The front of a drone's plastic liquid tank rests on two load cells. Between tank and cell goes a shoe, which spreads the load and stops the tank sliding forward. Datum: the cell's load axis, at the shoe's underside; y points forward, z up.

- Below is a washer 30 mm across and 3 mm thick. The shoe may touch nothing else on the cell, whose beam runs along x and must bend freely.
- The tank's ledge lies at z = 7, almost level. Its front wall stands at y = 17.7, and a 14 mm radius joins them. Behind, the wall of the tank's sump drops from the ledge at y = -20.3, with a 6 mm radius between them.
- A 16 mm round foot under the tank passes down through the shoe to the cell on the load axis, and is screwed to the cell from below.
- Load: 200 N downward at peak lift. The HDPE wall is about 2.5 mm thick and creeps under local pressure.
- Chemicals drip on it. Yearly need: 40,000.

A thin HDPE wall needs a broad support that follows its shape. The shoe is an L in section: a 7 mm high base under the ledge, the tank's 14 mm corner radius, and a 2.5 mm thick lip that rises to z = 29 in front of the wall.

It is 84 mm long. The level part of the base has about 1,200 mm² left round the foot's hole, so 200 N presses with only 0.17 MPa.

The same section runs the whole length, which suits a sawn 6063-T6 extrusion. The base is hollow, with walls of about 2 mm above and below, and 1.5 mm at the thinnest, under the tank's corner radius, so it is light but still deep enough to carry load from its ends to the washer. One drilled hole of 16.5 mm lets the foot through with play. Paint, put on after sawing and drilling, guards the metal against the chemicals. The foot holds the tank down, and most of the weight goes through the shoe.

The part in CadQuery (millimetres):

```python
"""Front tank shoe. Takes the tank's weight from its upright wall to a load cell; the foot in its hole only keeps the tank down.

The shoe is drawn from the brief's datum. The constants are in the drone's own frame, where y points backward and z is the height
above the ground. The landing legs, bent as hoops, and the brace that carries the cell only serve to find the foot's place."""

from math import cos, radians, tan
import cadquery as cq

ARM_Z = 690
FRAME_TOP = 36
LEG_TOP = (191, 163, ARM_Z - FRAME_TOP)
LEG_SPLAY = 14
LEG_KNEE = 140
LEG_RAKE = (10, 31)  # front, rear
BRACE_Z = 368
TANK_SEAM = 65  # y of the mould's parting, the filler and the outlet
TANK_ROUND = 14
TANK_LEDGE = 407
TANK_BELLY = {
    "front": [(0, -208, 410), (100, -208, 410), (0, -208, 470)],
    "front ledge": [(0, -190, TANK_LEDGE), (100, -190, TANK_LEDGE), (0, TANK_SEAM, 402)],
    "rear ledge": [(0, 254, TANK_LEDGE), (100, 254, TANK_LEDGE), (0, TANK_SEAM, 402)],
    "rear": [(0, 276, 410), (100, 276, 410), (0, 276, 470)],
}
CELL_SIZE = (72, 22, 12)
FOOT_D, FOOT_H = 16, 9.8
SHOE_LENGTHS = (84, 200)  # front, rear
SHOE_LIP, SHOE_WASHER = 22, 3
SADDLE_TOP = 17


def lean(height, angle):
    return height * tan(radians(angle))


def hoop_depth(z):
    """How far down the hoop's plane a height lies."""
    return (LEG_TOP[2] - z) / cos(radians(LEG_SPLAY))


def leg_point(end, z):
    """On the axis of the front (0) or rear (1) leg, in the hoop's plane."""
    depth = hoop_depth(z)
    return (2 * end - 1) * (LEG_TOP[1] + lean(depth - LEG_KNEE, LEG_RAKE[end])), -depth


def shoe_body(end):
    """It follows the tank's ledge, corner and wall. The origin is on the foot's axis, at the shoe's underside, and y points outward, which is forward here."""
    foot, floor = abs(leg_point(end, BRACE_Z)[0]), BRACE_Z + SADDLE_TOP + CELL_SIZE[2] + SHOE_WASHER
    (_, y0, z0), _, (_, y1, z1) = TANK_BELLY[("front ledge", "rear ledge")[end]]
    wall = abs(TANK_BELLY[("front", "rear")[end]][0][1]) - foot
    top = TANK_LEDGE + SHOE_LIP - floor
    ledge = [(y, z0 - floor + (foot + y - abs(y0)) * (z0 - z1) / abs(y0 - y1)) for y in (-13, wall)]
    body = (
        cq.Workplane("YZ")
        .polyline([(-13, 0), (wall + 2.5, 0), (wall + 2.5, top), (wall, top), ledge[1], ledge[0]])
        .close()
        .extrude(SHOE_LENGTHS[end] / 2, both=True)
        .edges("|X and >Y and <Z")
        .fillet(8)
        .edges(cq.selectors.NearestToPointSelector((0, *ledge[1])))
        .fillet(TANK_ROUND)
        .edges("|X and (>Z or <Y)")
        .fillet(0.6)
    )
    hollow = (
        cq.Workplane("YZ")
        .polyline([(-11, 2), (wall - 4, 2), (wall + 0.5, 6.5), (wall, 12), (wall - 10, 5), (-11, 4.7)])
        .close()
        .extrude(SHOE_LENGTHS[end] / 2, both=True)
        .edges("|X and <Y")
        .fillet(0.6)
    )
    return body.cut(hollow)


end = 0

foot_hole = cq.Workplane("XY").circle((FOOT_D + 0.5) / 2).extrude(FOOT_H + 1)
shoe = shoe_body(end).cut(foot_hole)

result = shoe
```
